- Make the left wall of a bench chiller, including its front and rear corners. No screw or seam may show on the side or front.
- Datum: x from the cabinet's middle, y back from its front, z up from the bench. Outer face x -110; cabinet back y 465.
- Base: underside z 15, M4 threads at x -96, y 117.5, 232.5 and 347.5.
- Top brace: M4 thread at x -100, y 27. The cover's skirt ends at z 408.
- Rear panel: M4 screws at x -89, z 60, 220 and 380.
- Protective earth: M4 press-in stud, pointing up under the cover at x -100, y 415, with bare metal round it for the lead's lock washer.
- Grille and control panel: edge at x -80.
- Carrying handle: body 91 × 26 mm at y 238, z 362; lifts 150 N.
- A clear level tube stands behind the wall at y 138; show z 252 to 321.
- Fan air must leave behind y 130, mostly below the tank shelf at z 177. Fingers must stay out.
- Quantity: 1,000 a year.

Wall and corners are one 1.21 mm steel sheet, laser-cut, folded and powder coated. A separate corner post would leave a seam in view.

- **Corners.** Both bend at 12.5 mm radius into faces 29.5 mm wide. The front one turns back another 14 mm and leaves 0.5 mm beside the grille.
- **Hidden screws.** A 22 mm lip, 260 mm long, passes under the base, and a 17 mm lip lies under the cover. Lifting bends the lower lip: 150 × 13.4 / (260 × 1.21² / 6) ≈ 32 MPa, low for steel.
- **Air.** There are 126 slots of 30 × 4 mm, about 147 cm² in all. Of these, 72 lie below the tank shelf. A 12 mm test finger cannot enter 4 mm.
- **Level window.** It is 8 mm wide, in three panes parted by 2 mm bridges.
- **Handle.** The cut-out is 91.6 × 26.6 mm, which leaves 0.3 mm all round.
- **Earth.** The stud is pressed into a 4 mm hole in the upper lip. The lip's top is masked round it before coating, as paint would insulate the wall from its earth lead.

CAD program (FreeCAD, mm):

```python
"""Left panel."""

import math

import FreeCAD as App
import Part
from FreeCAD import Vector

WIDTH, DEPTH, HEIGHT, SIDES = 220, 465, 420, (-1, 1)
T, FRAME_T = 1.21, 1.9  # 18 and 14 gauge
BACK = DEPTH + FRAME_T  # outside of the rear panel
FOOT_H = 15
BOTTOM, FLOOR = FOOT_H - T, FOOT_H + FRAME_T
SKIRT = 12
EAVE = HEIGHT - SKIRT
POST_R, POST_W, POST_RETURN = 12.5, 29.5, 14
PANEL_W = 160
FRAME_Y = 16
RAIL_X = PANEL_W / 2 + T + FRAME_T  # outside of the shelf and the deck
SLOT_W, SLOT_H, SLOT_PITCH, SLOT_Y = 4, 30, 11, 157
ROW_Z, ROW_PITCH, TOP_ROW_Z, SHORT_ROW, LONG_ROW = 60.5, 43.6, 361, 15, 24
SLIT_Y, SLIT_W, SLIT_Z, SLIT_BRIDGES = 138, 8, (252, 321), (272, 302)
HANDLE_Y = 238
HANDLE_Z = 362
POCKET_L = 91
POCKET_H = 26
M4_CLEAR = 4.5
CLINCH_M4 = 5.4
DECK_Z = 335
LEDGE_LANE = 32
EARTH_HOLE = 4
X, Y, Z = Vector(1, 0, 0), Vector(0, 1, 0), Vector(0, 0, 1)

BONDS = [("Rear panel", Vector(10, DEPTH, 368), -Y, {"inlet": Z}),
         ("Rear panel", Vector(-32, DEPTH, 368), -Y, {"to deck": X, "to right": X + Z * 2}),
         ("Rear panel", Vector(-64, DEPTH, 368), -Y, {"to cover": X * 2 + Z, "to left": Z}),
         ("Rear panel", Vector(48, DEPTH, 138), -Y, {"to base": X}),
         ("Base", Vector(90, 440, FLOOR), Z, {"base": -X}),
         ("Deck", Vector(RAIL_X, 125, DECK_Z - 16), X, {"deck": Z, "to compressor": -Z}),
         ("Deck", Vector(30, LEDGE_LANE, DECK_Z), Z, {"to supply": -X, "to controls": X}),
         ("Control panel", Vector(PANEL_W / 2 - T, 14, 341), -X, {"controls": Y}),
         ("Left panel", Vector(-100, 415, EAVE), Z, {"left": Y}),
         ("Right panel", Vector(100, 415, EAVE), Z, {"right": Y}),
         ("Top cover", Vector(-55, 415, HEIGHT - T), -Z, {"cover": X})]
EARTHS = [(at - way * (FRAME_T if sheet in ("Rear panel", "Base", "Deck") else T), way) for sheet, at, way, _ in BONDS[:-1]]
BASE_SCREWS = [(Vector(s * 96, DEPTH / 2 + y, BOTTOM), -Z) for s in SIDES for y in (-115, 0, 115)]
BRACE_SCREWS = [(Vector(s * 100, 27, EAVE), Z) for s in SIDES]
POST_SCREWS = [(Vector(s * 89, BACK, z), Y) for s in SIDES for z in (60, 220, 380)]


def holes(d, places, reach=7):
    return [Part.makeCylinder(d / 2, 2 * reach, at - way * reach, way) for at, way in places]


def slot(y, z, width, height):
    """An upright slot with round ends, as a cutter through the sheet."""
    r, h = width / 2, height / 2

    def p(dy, dz):
        return Vector(x - 2 * T, y + dy, z + dz)

    wire = Part.Wire([
        Part.LineSegment(p(r, r - h), p(r, h - r)).toShape(),
        Part.Arc(p(r, h - r), p(0, h), p(-r, h - r)).toShape(),
        Part.LineSegment(p(-r, h - r), p(-r, r - h)).toShape(),
        Part.Arc(p(-r, r - h), p(0, -h), p(r, r - h)).toShape(),
    ])
    return Part.Face(wire).extrude(X * (4 * T))


def window(y, z, width, height, r):
    """A rectangle with round corners, as a cutter through the sheet."""
    box = Part.makeBox(4 * T, width, height, Vector(x - 2 * T, y - width / 2, z - height / 2))
    return box.makeFillet(r, [e for e in box.Edges if e.BoundBox.XLength > T])


def flange(corner, out, up, width, height, r=T):
    """A square bend and its leg. The sheet runs along `out` to `corner`, the middle of the outside edge, and turns to `up`."""
    outer = r + T
    along = out.cross(up)
    start = corner - along * (width / 2)

    def p(a, b):
        return start + out * a + up * b

    def mid(radius):
        return p(-outer + radius * math.sqrt(0.5), outer - radius * math.sqrt(0.5))

    wire = Part.Wire([
        Part.Arc(p(-outer, 0), mid(outer), p(0, outer)).toShape(),
        Part.LineSegment(p(0, outer), p(0, height)).toShape(),
        Part.LineSegment(p(0, height), p(-T, height)).toShape(),
        Part.LineSegment(p(-T, height), p(-T, outer)).toShape(),
        Part.Arc(p(-T, outer), mid(outer - T), p(-outer, T)).toShape(),
        Part.LineSegment(p(-outer, T), p(-outer, 0)).toShape(),
    ])
    return Part.Face(wire).extrude(along * width)


s = -1

x, tall, middle = s * WIDTH / 2, EAVE - BOTTOM, (EAVE + BOTTOM) / 2
rows = [(ROW_Z + k * ROW_PITCH, range(LONG_ROW if k < 3 else SHORT_ROW)) for k in range(6)] + [(TOP_ROW_Z, range(SHORT_ROW, LONG_ROW))]

side = Part.makeBox(T, DEPTH - 2 * POST_R, tall, Vector(min(x, x - s * T), POST_R, BOTTOM))
openings = [slot(SLOT_Y + k * SLOT_PITCH, z, SLOT_W, SLOT_H) for z, columns in rows for k in columns]
openings.append(window(HANDLE_Y, HANDLE_Z, POCKET_L + 0.6, POCKET_H + 0.6, 2))
if s < 0:  # level window, parted by two bridges
    limits = [SLIT_Z[0] - 1, *SLIT_BRIDGES, SLIT_Z[1] + 1]
    for low, high in zip(limits, limits[1:]):
        openings.append(window(SLIT_Y, (low + high) / 2, SLIT_W, high - low - 2, 1))

# room for the top and bottom bends, with a round relief at each end
top_w, bottom_w = DEPTH - 2 * FRAME_Y, 260
for edge, root, width in ((EAVE, EAVE - 2 * T, top_w), (BOTTOM, BOTTOM + 2 * T, bottom_w)):
    side = side.cut(Part.makeBox(4 * T, width + 3, 4 * T, Vector(x - 2 * T, (DEPTH - width - 3) / 2, edge - 2 * T)))
    for end in SIDES:
        openings.append(slot(DEPTH / 2 + end * (width + 1.5) / 2, root, 1.5, 1.9))
side = side.cut(openings)

inward = X * -s
side = side.fuse([
    flange(Vector(x, 0, middle), -Y, inward, tall, POST_W - 2 * T, r=POST_R - T),
    flange(Vector(x - s * POST_W, 0, middle), inward, Y, tall, POST_RETURN),
    flange(Vector(x, DEPTH, middle), Y, inward, tall, POST_W, r=POST_R - T),
    flange(Vector(x, DEPTH / 2, EAVE), Z, inward, top_w, 17),
    flange(Vector(x, DEPTH / 2, BOTTOM), -Z, inward, bottom_w, 22),
]).removeSplitter()

side = side.cut(holes(M4_CLEAR, BASE_SCREWS + BRACE_SCREWS)
                + holes(CLINCH_M4, POST_SCREWS)
                + holes(EARTH_HOLE, EARTHS))

result = side.removeSplitter()
Part.show(result)
```
